The back of an auditorium chair is a foam cushion with a stiff frame inside. This piece is the frame's sides and top.

Heights run along the back from the lower studs.
- Four 13.9 mm steel studs, two on each side, at 0 and 130 mm. They point outward, with their tips 238 mm from the chair's middle and their inner ends at 192 mm, and are fixed to this piece.
- A separate straight crossbar, 434 mm long, closes the bottom. Its top face is at −20 mm.
- Three elastic straps, 50 mm wide, loop round both sides at 65, 195 and 310 mm and need straight runs.
- The cushion is 450 mm wide, reaches from −55 to 480 mm, and is about 60 mm thick at its top. Keep 5 mm of foam over the steel.
- Push: 560 N rearward, 284 mm above the upper studs.
- 2,000 a year, indoors.

I bend one tube into an upside-down U, which gives both sides and the top without joints in the corners. It is 30 × 20 mm with a 1.5 mm wall. The 30 mm lies in the direction of the push, and the 20 mm lies in the plane of the bends, so the 60 mm bend radius is three times the tube's depth there.

Each leg carries 280 N × 284 mm = 79.5 N·m at the upper stud. With the stud's hole taken out, the section modulus is about 1,015 mm³, which gives 78 MPa. Mild steel S235 is ample, and it bends and welds easily.

The legs are 434 mm apart over their outsides, leaving 8 mm at each end of the cushion for foam and cloth. They stay straight up to 372 mm, clear of the top strap. Each has 14 mm holes through both walls at 0 and 130 mm, so the studs are held at two places before they are welded.

The model, in CadQuery:

```python
"""Back frame, drawn lying flat: X is the height from the lower studs, Y runs across the chair and Z points rearward."""

import cadquery as cq

TUBE_W = 30
TUBE_H = 20
TUBE_R = 3
STUD_PITCH = 130
STUD_D = 14
HOOP_HALF = 207
HOOP_R = 60
BACK_WALL = 1.5
BACK_HOOP = (-20, 432)
BACK_PINS = [(0, STUD_D), (STUD_PITCH, STUD_D)]


def tube_section(inset):
    return (
        cq.Sketch()
        .rect(TUBE_W - 2 * inset, TUBE_H - 2 * inset)
        .vertices()
        .fillet(TUBE_R - inset)
    )


def hoop_path(ends):
    return (
        cq.Workplane("XY")
        .moveTo(ends[0], -HOOP_HALF)
        .lineTo(ends[1] - HOOP_R, -HOOP_HALF)
        .tangentArcPoint((ends[1], -HOOP_HALF + HOOP_R), relative=False)
        .lineTo(ends[1], HOOP_HALF - HOOP_R)
        .tangentArcPoint((ends[1] - HOOP_R, HOOP_HALF), relative=False)
        .lineTo(ends[0], HOOP_HALF)
        .wire()
    )


ends = BACK_HOOP
wall = BACK_WALL
pins = BACK_PINS

path = hoop_path(ends)
section_plane = cq.Plane(
    origin=(ends[0], -HOOP_HALF, 0), xDir=(0, 0, 1), normal=(1, 0, 0)
)

frame = cq.Workplane(section_plane).placeSketch(tube_section(0)).sweep(path)
bore = cq.Workplane(section_plane).placeSketch(tube_section(wall)).sweep(path)
frame = frame.cut(bore)

for x, d in pins:
    pin = (
        cq.Workplane("XZ")
        .center(x, 0)
        .circle(d / 2)
        .extrude(HOOP_HALF + TUBE_H, both=True)
    )
    frame = frame.cut(pin)

result = frame
```
